The front door of a drive cabinet keeps users out, lets air in and swings clear of the trays. Datum: x from the middle, y from its front face, z from the ground.

- Room: x = ±211, z = 118 to 759. It shuts against a wall edge at y = 46 on the right.
- Hinge axis x = -219, y = 21. Two 3 mm leaves enter at z = 264 and 692 and screw on at y = 15, x = -189 and -139, z = 250 and 678.
- A stay bracket screws on at y = 15, x = -45 and -5, z = 146.7.
- An M12 lock with 10.6 mm flats sits at x = 193, z = 736, its seat at y = 41.
- At 125° open, trays with their left edge at x = -204.8 pass, z = 162 to 714.
- Air inlet: 10,000 mm² or more.
- The free edge bears 100 N down or 50 N sideways.
- Flame class V0. 5,000 a year.

Scoops, screw posts and ribs in one piece call for injection moulding, here in PC-ABS V0. The shell is 419 x 634 x 46 mm with 3 mm walls and 1° of draft.

Four scoops, 390 mm wide, end in slots 388 mm wide and 7 mm high: 4 x 388 x 7 = 10,900 mm² of inlet. Their floors rise to the rear, so drips run out forward.

An open-backed shell twists easily. Fourteen crosses of 1.9 mm ribs stiffen it, thin enough beside the 3 mm wall to limit sink marks. A hinge leaf takes the place of a cross in two bands.

The hinge-side rim is cut back to y = 39 along the trays. At 125° it then lies 5 mm outside their edge; the full 46 mm would touch them. Six ribbed posts take thread-forming screws. A sloping shoulder leads back to the lock's flatted hole and thirteen grip ribs.

The part in CadQuery (millimetres):

```python
"""Door."""

import math
import cadquery as cq

BOTH = (-1, 1)

T = 1.2
FLOOR_Z = 128
FRONT = 46
FLOOR_TOP = FLOOR_Z + T
DRAFT = 1
RIB_DRAFT = 0.6
PILOT = 2.9
DOOR_X, DOOR_Z, DOOR_WALL, DOOR_LIP = 209.5, (123, 757), 3, 8
SHOULDER_Z, SHOULDER_Y = (691, 723), 41
RECESS_Z, RECESS_PITCH, RECESS_H, RECESS_X, RECESS_STEP, VENT = 202, 126, 33, 195, 4, 8
RECESSES = [RECESS_Z + i * RECESS_PITCH for i in range(4)]
GRIPS, GRIP_PITCH, GRIP_H, BAND_R = 13, 11, 18, 1.5
BRACES, BRACE_PITCH, BRACE_T, BRACE_Y = 4, 104, 1.9, 40             # crossed ribs behind the bands
HINGE_X = -219
HINGE_Y = 21
HINGE_Z = (264, 692)
LEAF_T, LEAF_Y, LEAF_HOLES, LEAF_DROP = 3, -6, (30, 80), 14         # from the pin
LOCK_X = 193
LOCK_Z = 736
LOCK_D = 12
LOCK_FLATS = 10.6
STAY_X = -25
STAY_T = 2
STAY_GAP = 0.5
SHELF_Z = 162
TRAY_PITCH = 138
DECK_Z = SHELF_Z + 4 * TRAY_PITCH
LEAF_SCREWS = [(HINGE_X + x, z - LEAF_DROP) for z in HINGE_Z for x in LEAF_HOLES]
STAY_SEAT = FLOOR_TOP + STAY_T + STAY_GAP
STAY_SCREWS = [(STAY_X + s * 20, STAY_SEAT + 15) for s in BOTH]


def door_body(inset):
    """The door's outside, or with inset the room within it: five bands, four scoops and the shoulder."""
    z0, z1 = SHOULDER_Z
    slope = inset * math.tan(math.atan2(SHOULDER_Y, z1 - z0) / 2)
    wide, ramp = DOOR_X + 1, inset * 0.55
    body = (
        cq.Workplane("XZ", origin=(0, FRONT, sum(DOOR_Z) / 2))
        .rect(2 * (DOOR_X - inset), DOOR_Z[1] - DOOR_Z[0] - 2 * inset)
        .extrude(FRONT - inset, taper=DRAFT)
    )
    shoulder = [(-1, z0 - slope), (inset, z0 - slope), (SHOULDER_Y + inset, z1 - slope), (SHOULDER_Y + inset, DOOR_Z[1] + 1), (-1, DOOR_Z[1] + 1)]
    body = body.cut(cq.Workplane("YZ", origin=(-wide, 0, 0)).polyline(shoulder).close().extrude(2 * wide))
    if not inset:
        # the two upright edges of the front face
        body = body.edges(cq.selectors.BoxSelector((-DOOR_X, -1, 300), (DOOR_X, 1, 500))).fillet(3)

    steps = [(z - inset, z + RECESS_H + inset) for z in RECESSES] + [(DOOR_Z[0] - 1, DOOR_Z[0] + DOOR_LIP + inset)]
    for low, high in steps:
        body = body.cut(
            cq.Workplane("ZX", origin=(0, 0, (low + high) / 2))
            .rect(high - low, 2 * wide)
            .extrude(RECESS_STEP + inset, taper=3)
        )
    if not inset:
        # the bands' long edges on the front face
        body = body.edges(cq.selectors.BoxSelector((-1, -1, DOOR_Z[0] + 2), (1, 0.1, z0 - 1))).fillet(BAND_R)

    for z in RECESSES:
        floor = [(2 * RECESS_STEP + ramp, z - inset), (SHOULDER_Y + ramp, z + RECESS_H - VENT - inset), (SHOULDER_Y + ramp, z - inset)]
        scoop = (
            cq.Workplane("ZX", origin=(0, 0, z + RECESS_H / 2))
            .rect(RECESS_H - 0.6 + 2 * inset, 2 * (RECESS_X + inset))
            .extrude(SHOULDER_Y, taper=DRAFT)
            .cut(cq.Workplane("YZ", origin=(-wide, 0, 0)).polyline(floor).close().extrude(2 * wide))
        )
        body = body.cut(scoop)
    return body


def door_braces(room):
    """Crossed ribs keep the shell from twisting; each hinge leaf takes the place of one cross."""
    high = RECESS_PITCH - RECESS_H / 2
    columns = [(i - (BRACES - 1) / 2) * BRACE_PITCH for i in range(BRACES)]
    braces = cq.Workplane("XY")
    for z in RECESSES:
        low = z + RECESS_H
        hinged = any(low < h < low + high for h in HINGE_Z)
        for x in columns[1:] if hinged else columns:
            for s in BOTH:
                slant = cq.Plane((x, DOOR_WALL, low + high / 2), (BRACE_PITCH, 0, s * high), (0, 1, 0))
                braces = braces.union(
                    cq.Workplane(slant)
                    .rect(math.hypot(BRACE_PITCH, high), BRACE_T)
                    .extrude(BRACE_Y - DOOR_WALL, taper=RIB_DRAFT)
                )
    return braces.intersect(room)


posts = LEAF_SCREWS + STAY_SCREWS
post_y = HINGE_Y + LEAF_Y
room = door_body(DOOR_WALL)
door = door_body(0).cut(room).union(door_braces(room))

# grips on the shoulder, joined by a bar
door = door.union(
    cq.Workplane("XZ", origin=(0, SHOULDER_Y, SHOULDER_Z[1] + 2 + GRIP_H / 2))
    .rarray(GRIP_PITCH, 1, GRIPS, 1)
    .rect(1.6, GRIP_H)
    .extrude(1.5)
)
door = door.union(
    cq.Workplane("XZ", origin=(0, SHOULDER_Y, SHOULDER_Z[1] + 2.8))
    .rect((GRIPS - 1) * GRIP_PITCH, 1.6)
    .extrude(1.5)
)

# keyed hole for the lock
lock = cq.Workplane("XZ", origin=(LOCK_X, SHOULDER_Y, LOCK_Z))
keyed = (
    lock.circle(LOCK_D / 2 + 0.1).extrude(-DOOR_WALL)
    .intersect(
        cq.Workplane("XZ", origin=(LOCK_X, SHOULDER_Y, LOCK_Z))
        .rect(LOCK_FLATS + 0.2, LOCK_D + 1)
        .extrude(-DOOR_WALL)
    )
)
door = door.cut(keyed)

# screw posts with crossed ribs
for x, z in posts:
    seat = cq.Plane.named("ZX", origin=(x, DOOR_WALL, z))
    door = (
        door
        .union(cq.Workplane(seat).circle(7.5 / 2).extrude(post_y - DOOR_WALL, taper=DRAFT))
        .union(cq.Workplane(seat).rect(1.8, 24).extrude(post_y - DOOR_WALL - 1, taper=RIB_DRAFT))
        .union(cq.Workplane(seat).rect(18, 1.8).extrude(post_y - DOOR_WALL - 1, taper=RIB_DRAFT))
    )

# cored holes for thread-forming screws
door = door.cut(
    cq.Workplane("XZ", origin=(0, post_y, 0))
    .pushPoints(posts)
    .circle(PILOT / 2)
    .extrude(post_y - DOOR_WALL, taper=RIB_DRAFT)
)

# notches in the rim for the hinge leaves
for z in HINGE_Z:
    door = door.cut(
        cq.Workplane("XZ", origin=(1.75 - DOOR_X, FRONT, z + LEAF_T / 2))
        .rect(5.5, LEAF_T + 2)
        .extrude(FRONT - HINGE_Y + 1, taper=DRAFT)
    )

# the trays pass the open door's rim
door = door.cut(
    cq.Workplane("XZ", origin=(1.75 - DOOR_X, FRONT, (SHELF_Z - 4 + DECK_Z) / 2))
    .rect(5.5, DECK_Z - SHELF_Z + 4)
    .extrude(FRONT - BRACE_Y + 1, taper=DRAFT)
)

result = door
```
